- Lower half of a robotic mower's sealed housing (IP45); carries everything else. 100,000 a year.
- Datum: lawn under the drive axle; x right, y forward, z up, mm.
- Drives: axis y 0, z 105; seats at x ±112; 45.3 pilot, three 4.2 screws on radius 29.5. Worst wheel load 143 N at x ±150.5.
- Cutter: axis y −110, through a 73 hole. Its guard is 174 wide up to z 68.4; the folding seal above needs 95 across, up to z 101. Two 6 mm rails at x ±44, y −66.
- Caster: swivel y −280, bolted under z 101 by four screws at ±17; its stem, in a 28.2 housing, reaches z 142.5.
- Battery 96 x 70 x 22, centred at y 63.
- Lid: joint at z 142, on a 4 mm sponge seal.
- Body posts, M5: x ±100, y 114 and x ±116, y −182.
- Height cam: axis y −46; it lifts the cutter between the rails, and its 13 mm spigot turns in a boss on the floor.
- Main board: 104 x 88, centred at y −212, underside at z 111; four 2.9 screws at x ±47, y −190 and −251.
- Rear skirt: hangs under lugs at z 138.6 by four 4.2 screws, at x ±132, y −152 and x ±94, y −258.

The floor has to stay low for the battery and still clear the cutter. At z 70 it passes 1.6 mm over the raised guard, and it steps up to z 101 over the folding seal and the caster. A closed dome covers the caster's stem, so no moving seal is needed there.

One injection moulding in PP-GF30 gives all these seats in one piece. Walls are 3.4 mm, with corners of 1.7 mm radius inside and 5.1 mm outside, which keeps the wall even round the bend.

A wheel load of 143 N acts 38.5 mm outside its seat, so each seat takes 5.5 N m. The seats are therefore 54 mm bosses on the side walls, and 2.6 mm ribs, 20 to 24 mm high, stiffen the floor. The body posts stand outside the seal on lugs, with webs back to the wall. The rim's groove is 2.6 mm deep and squeezes the sponge by a third.

CAD program (build123d, mm):

```python
"""Lower chassis."""

import math
from collections import defaultdict
from build123d import *

AXLE_Z = 105
SWIVEL_Y = -280
DISC_Y = -110
KNOB_Y = -46
TUB_HALF = [(35, 130), (101, 55), (101, -105), (82, -180), (62, -258), (38, -316)]
TUB = TUB_HALF + [(-x, y) for x, y in reversed(TUB_HALF)]
TUB_WALL = 3.4
TUB_R = 14
FLOOR_Z = 70
STEP_Z = 101
STEP_Y = -150
RIM_Z = 142
CORNER_R, BEND_R, ROOT_R = TUB_WALL / 2, 1.5 * TUB_WALL, 0.8  # inside and outside of a corner between walls; at the root of a web or boss
SEAL_IN = 0.6
SEAL_OUT = -3.3
GROOVE_DEPTH = 2.6
TUB_SCREWS = [(50, 129), (111.5, 46), (111.5, -70), (82, -219), (55, -303)]
SKIRT_SCREWS = [(132, -152), (94, -258)]
SKIRT_GUSSETS = [(-152, 87, 125, 121), (-252.5, 61, 88, 112), (-262.5, 57.5, 88, 112)]  # y, x at the wall and at the tip, z of the foot
MOUNTS = [(100, 114), (116, -182)]
POST_THREAD = 9.5
PAD_X = 112
PAD_BOLTS = 29.5
RECESS_R = 48.5
BELLOWS_R = 36.5
NECK_BOLTS = 46
NECK_Z = 110.5
RAIL_X, RAIL_Y = 44, -66  # the rails stand in line with the point where the cam lifts
CAM_Z = 112
CAM_FLOAT = 1.2
CASTER_BOLTS = [(17, SWIVEL_Y + 17), (17, SWIVEL_Y - 17)]
BATTERY, BATTERY_Y, CLAMP_X, CLAMP_GAP = (96, 70, 22), 63, 56, 2
LOOM_GRIPS, LEAD_GRIPS = [(73, -56, 90), (76, -110, 94)], [(60, -56, 90), (63, -110, 94)]  # slots in the floor's ribs that hold the cables
MAIN_Y = -212
MAIN_Z = 111
MAIN_HOLES = [(47, 22), (47, -39)]
PILOT = {2.9: 2.3, 3.5: 2.75, 4.2: 3.3}  # for thread-forming screws in plastic
DOME_Z = 143.5
RIGHT = Pos(0, 0, AXLE_Z) * Rot(0, 90, 0)  # z runs outward along the axle
SIDES = [RIGHT, Rot(0, 0, 180) * RIGHT]


def cut(*solids):
    add(list(solids), mode=Mode.SUBTRACT)


def polar(r, angle, about=(0, 0)):
    return about[0] + r * math.cos(math.radians(angle)), about[1] + r * math.sin(math.radians(angle))


def both(places):
    """Each place and its mirror image."""
    return [(side * x, *rest) for x, *rest in places for side in (1, -1)]


def pair(solid):
    return [solid, solid.mirror(Plane.YZ)]


def slope(degrees):
    return math.tan(math.radians(degrees))


def shrunk(points, by, closed=True):
    """A polygon with each side moved to its left."""
    out = []
    for k, p in enumerate(points):
        ways = [Vector(*points[(i + 1) % len(points)][:2]) - Vector(*points[i][:2]) for i in (k - 1, k) if closed or 0 <= i < len(points) - 1]
        a, b = (Vector(-w.Y, w.X).normalized() for w in (ways[0], ways[-1]))
        step = (a + b) * (by / (1 + a.dot(b)))
        out.append((p[0] + step.X, p[1] + step.Y, *p[2:]))
    return out


def outline(points, r=0, inset=0, z=0):
    """A polygon with round corners (one radius, or one for each), moved inward by inset."""
    radii = list(r) if isinstance(r, (list, tuple)) else [r] * len(points)
    if sum(a[0] * b[1] - a[1] * b[0] for a, b in zip(points, [*points[1:], points[0]])) < 0:
        points, radii = points[::-1], radii[::-1]
    corners, edges, ends = [Vector(x, y, z) for x, y in shrunk(points, inset)], [], []
    for k, p in enumerate(corners):
        a, b = (p - corners[k - 1]).normalized(), (corners[(k + 1) % len(corners)] - p).normalized()
        radius = radii[k] and max(radii[k] - math.copysign(1, a.cross(b).Z) * inset, 0.3)
        reach = radius * slope(a.get_angle(b) / 2)
        ends.append((p - a * reach, a, p + b * reach))
    for k, (start, way, end) in enumerate(ends):
        edges.append(Edge.make_line(ends[k - 1][2], start))
        if (end - start).length > 1e-6:
            edges.append(Edge.make_tangent_arc(start, way, end))
    return Wire(edges)


def prism(points, z0, z1, draft=0, r=0, inset=0, on=Plane.XY):
    """An outline drawn from z0 to z1, narrowing on the way by its draft."""
    first = outline(points, r, inset, z0)
    if not draft:
        return on.location * Solid.extrude(Face(first), (0, 0, z1 - z0))
    return on.location * Solid.make_loft([first, outline(points, r, inset + abs(z1 - z0) * slope(draft), z1)], ruled=True)


def box(x0, x1, y0, y1):
    return [(x0, y0), (x1, y0), (x1, y1), (x0, y1)]


def along(points, y0, y1, r=0, draft=0, inset=0):
    """An end outline (x, z) drawn along y."""
    return prism(points, -y0, -y1, draft, r, inset, Plane.XZ)


def turned(points, r=0, at=(0, 0), angle=360):
    """An outline (radius, z) revolved about z."""
    return Pos(*at) * Solid.revolve(Plane.XZ * Face(outline(points, r)), angle, Axis.Z)


def post(at, d, z0, z1, draft=0, on=Plane.XY):
    """A boss or pin of diameter d at z0, narrowing toward z1 by its draft."""
    return on.location * turned([(0, z0), (d / 2, z0), (d / 2 - abs(z1 - z0) * slope(draft), z1), (0, z1)], at=at)


def bore(at, d, z0, z1, lead=0.5, draft=0):
    """A hole that opens at z0 with a lead-in; d holds at half its depth."""
    way, taper = math.copysign(1, z1 - z0), abs(z1 - z0) / 2 * slope(draft)
    return turned([(0, z0 - way * 0.05), (d / 2 + taper + lead + 0.05, z0 - way * 0.05), (d / 2 + taper, z0 + way * lead), (d / 2 - taper, z1), (0, z1)], at=at)


def rib(a, b, t, z0, z1, draft=0.6, on=Plane.XY):
    """A rib from a to b, t thick at its root z0."""
    side = Vector(a[1] - b[1], b[0] - a[0]).normalized() * (t / 2)
    return prism([(p[0] + s * side.X, p[1] + s * side.Y) for p, s in ((a, -1), (b, -1), (b, 1), (a, 1))], z0, z1, draft, on=on)


def sharp_edges(solid):
    """The edges at which two faces meet at an angle."""
    normals = defaultdict(list)
    for face in solid.faces():
        for edge in face.edges():
            normals[edge].append(face.normal_at(edge @ 0.5))
    return ShapeList(edge for edge, ways in normals.items() if ways[0].get_angle(ways[-1]) > 20)


def edges_at(solid, *levels):
    """The sharp edges that lie flat at these heights."""
    return sharp_edges(solid).filter_by(lambda edge: any(all(abs((edge @ t).Z - z) < 0.01 for t in (0, 0.5, 1)) for z in levels))


def rounded(solid, r, *levels):
    return solid.fillet(r, edges_at(solid, *levels))


def rooted(wall, *features):
    """A wall with ribs or bosses on it, rounded along their roots."""
    features = Part() + features
    joined = wall + features
    return joined.fillet(ROOT_R, new_edges(wall, features, combined=joined).filter_by(lambda edge: edge.length > TUB_WALL))


def caster_dome(grow):
    return rounded(post((0, SWIVEL_Y), 29.5 + 2 * grow, 90, DOME_Z + grow, 1), CORNER_R + grow, DOME_Z + grow)


def raised_floor(grow):
    """The room under the tub for bellows and caster."""
    top = STEP_Z + grow
    room = prism(box(-120, 120, -340, STEP_Y + grow), 60, top, 1).fuse(post((0, DISC_Y), 2 * (RECESS_R + 0.7 + grow), 60, top, 1))
    room = room.fillet(2 * BEND_R - grow, sharp_edges(room).filter_by(lambda edge: abs(edge.center().X) < RECESS_R and 61 < edge.center().Z < top - 1))
    return rounded(room, CORNER_R + grow, top)


def tub_shape(w, top):
    """All that lies more than w inside the tub's outer face, with its corners rounded."""
    shape = prism(TUB, top, FLOOR_Z + w, 1, TUB_R, w - (top - RIM_Z) * slope(1)) - raised_floor(w)
    shape = shape.fillet(BEND_R - w, sharp_edges(shape).filter_by(lambda edge: edge.center().Z < top - 1)) - caster_dome(w)
    return rounded(shape, BEND_R - w, STEP_Z + w)


def ear(at, z0, z1, r=6):
    """A lug that reaches from the rim out to a screw or a mount."""
    rim = outline(TUB, TUB_R, -1)
    root = rim.closest_points(Vertex(*at, 0))[0]
    way = (Vector(*at) - root).normalized()
    side = Vector(-way.Y, way.X)
    corners = [root - side * (r + 3), Vector(*at) + way * r - side * r, Vector(*at) + way * r + side * r, root + side * (r + 3)]
    return prism([(p.X, p.Y) for p in corners], z0, z1, 1, [0, r * 0.8, r * 0.8, 0]), (root.X, root.Y)


def main_holes():
    return [(x, MAIN_Y + y) for x, y in both(MAIN_HOLES)]


def neck_screws():
    return [polar(NECK_BOLTS, a) for a in (30, 150, 270)]


def gusset(y, x0, x1, low):
    """A web under a lug, from the tub's wall at x0 out to x1."""
    wing = RIM_Z - TUB_WALL
    return rib((x0, y), (x1, y), 2.8, wing + 1, low) & along([(x0 - 1, low), (x0 + 5, low), (x1, wing - 5), (x1 + 1, wing + 2), (x0 - 1, wing + 2)], y - 3, y + 3)


def mount_rib(at):
    """A web from the tub's wall out to the boss of a mount."""
    root = Vector(*ear(at, 0, 1)[1])
    root += (root - Vector(*at)).normalized() * 2.5
    return rib((root.X, root.Y), at, 2.6, RIM_Z - TUB_WALL + 1, 129.5)


def motor_hole():
    return post((0, 0), 45.6, PAD_X + 0.1, 90, 1)


RAIL_Z = 72.4
RAIL_SEAT = 81
RAILS = both([(RAIL_X, RAIL_Y)])

floor, step, wing = FLOOR_Z + TUB_WALL, STEP_Z + TUB_WALL, RIM_Z - TUB_WALL
pad_screws = [polar(PAD_BOLTS, a) for a in (90, 210, 330)]
half_w, half_l = BATTERY[0] / 2 + 1.5, BATTERY[1] / 2 + 1.5
seats = [side * seat for side in SIDES for seat in [post((0, 0), 54, 98, PAD_X, 1.5), *(post(at, 9.4, 98, PAD_X, 1.5) for at in pad_screws)]]
webs = [gusset(*row) for row in SKIRT_GUSSETS] + [mount_rib(at) for at in MOUNTS]  # they carry the lugs past the seal groove
underside = prism(box(0, 150, -300, 150), wing, RIM_Z)
with BuildPart() as tub:
    add(tub_shape(0, RIM_Z))
    add([prism(TUB, RIM_Z, RIM_Z - 4.8, 1, TUB_R, -7), prism(TUB, RIM_Z - 4.8, RIM_Z - 6.4, 78, TUB_R, -6.9)])  # rim
    fillet(sharp_edges(tub.part).filter_by_position(Axis.Z, RIM_Z - 6.4, RIM_Z - 6).filter_by(lambda edge: abs(edge.center().Y - SWIVEL_Y) > 20 or abs(edge.center().X) > 20), CORNER_R)
    add(caster_dome(TUB_WALL) - post((0, SWIVEL_Y), 50, 80, RIM_Z - 8))
    add([ear(at, RIM_Z, wing)[0] for at in both(TUB_SCREWS)])
    add([ear(at, RIM_Z, wing, 14)[0] for at in both(MOUNTS[:1])])
    add(pair(prism([(59, -268), (100, -265.5), (100, -250), (66, -247)], RIM_Z, wing, 1, [0, 5, 5, 0])))
    add(pair(prism([(80, -198), (128, -198), (140, -145), (91, -135)], RIM_Z, wing, 1, [0, 12, 7, 0])))
    add([post(at, 8.6, wing + 1, 128, 1) for at in both(TUB_SCREWS)])
    add(pair(rooted(underside, *webs, *(post(at, 11.5, wing + 1, 129, 1) for at in MOUNTS)) - underside))
    add(rooted(tub_shape(0, RIM_Z), *seats, *(half for web in webs for half in pair(web))))
    cut(caster_dome(0), tub_shape(TUB_WALL, RIM_Z + 6))
    cut(prism(TUB, RIM_Z, RIM_Z - GROOVE_DEPTH, 0, TUB_R, SEAL_OUT - 0.4) - prism(TUB, RIM_Z + 1, RIM_Z - 3, 0, TUB_R, SEAL_IN + 0.4))  # seal groove
    cut(*(side * hole for side in SIDES for hole in [motor_hole(), *(bore(at, PILOT[4.2], PAD_X, 100) for at in pad_screws)]))
    cut(*(bore(at, PILOT[4.2], RIM_Z, 129.8) for at in both(TUB_SCREWS)), *(post(at, 4.6, 130, 150) for at in both(SKIRT_SCREWS)), *(post(at, 6, 150, RIM_Z - POST_THREAD - 1) for at in both(MOUNTS)))
    # cutting module: bellows hole and its ring's bosses, rail sockets, the bearing of the height cam's spigot
    cut(post((0, DISC_Y), 2 * BELLOWS_R, 95, 110))
    add([Pos(0, DISC_Y) * post(at, 6.6, step - 1, NECK_Z, 1) for at in neck_screws()])
    cut(*(Pos(0, DISC_Y) * bore(at, PILOT[2.9], NECK_Z, NECK_Z - 7.7, 0.3) for at in neck_screws()))
    add([post(at, 11.4, floor - 1, RAIL_SEAT, 1) for at in RAILS] + [post((0, KNOB_Y), 19.6, floor - 1, CAM_Z - CAM_FLOAT, 0.6)])
    fillet(tub.edges(Select.NEW), ROOT_R)
    cut(*(bore(at, 5.95, RAIL_SEAT, RAIL_Z) for at in RAILS))
    cut(bore((0, KNOB_Y), 13, CAM_Z - CAM_FLOAT, floor, 0.6, 0.6))
    # caster, board and battery
    add([post(at, 7.6, step - 1, 115, 1) for at in both(CASTER_BOLTS)])
    cut(*(bore(at, PILOT[3.5], STEP_Z, 112.6) for at in both(CASTER_BOLTS)))
    add([post(at, 6.6, step - 1, MAIN_Z, 1) for at in main_holes()] + [post((0, MAIN_Y + y), 4, step - 1, MAIN_Z, 1) for y in (25, -26)])
    cut(*(bore(at, PILOT[2.9], MAIN_Z, 102.6, 0.3) for at in main_holes()))
    add([post((x, BATTERY_Y - 8), 8.4, floor - 1, floor + BATTERY[2] + CLAMP_GAP, 1) for x in (CLAMP_X, -CLAMP_X)])
    fillet(tub.edges(Select.NEW), ROOT_R)
    cut(*(bore((x, BATTERY_Y - 8), PILOT[3.5], floor + BATTERY[2] + CLAMP_GAP, floor + 0.5, draft=0.6) for x in (CLAMP_X, -CLAMP_X)))
    add([rib((-30, BATTERY_Y + y), (30, BATTERY_Y + y), 2.4, floor - 1, floor + 9) for y in (half_l, -half_l)])
    add([rib((x, BATTERY_Y + 4), (x, BATTERY_Y + 24), 2.4, floor - 1, floor + 9) for x in (half_w, -half_w)])
    floor_ribs = [((14, -30), (98, -30), 20), ((28, -56), (98, -56), 20), ((50, -110), (96.5, -110), 24), ((64, 42), (98, 42), 20)]
    add(rooted(tub.part, *(half for a, b, h in floor_ribs for half in pair(rib(a, b, 2.6, floor - 1, floor + h)))), mode=Mode.REPLACE)
    add(rib((-50.5, 108), (50.5, 108), 2.6, floor - 1, floor + 20))
    grips = [(3.8, at) for at in both(LOOM_GRIPS)] + [(6.2, at) for at in LEAD_GRIPS]
    cut(*(along([(x - w / 2, z - 2), (x + w / 2, z - 2), (x + w / 2 + 0.15, z + 6), (x - w / 2 - 0.15, z + 6)], y - 3, y + 3, [1.5, 1.5, 0, 0]) for w, (x, y, z) in grips))

result = tub.part
```
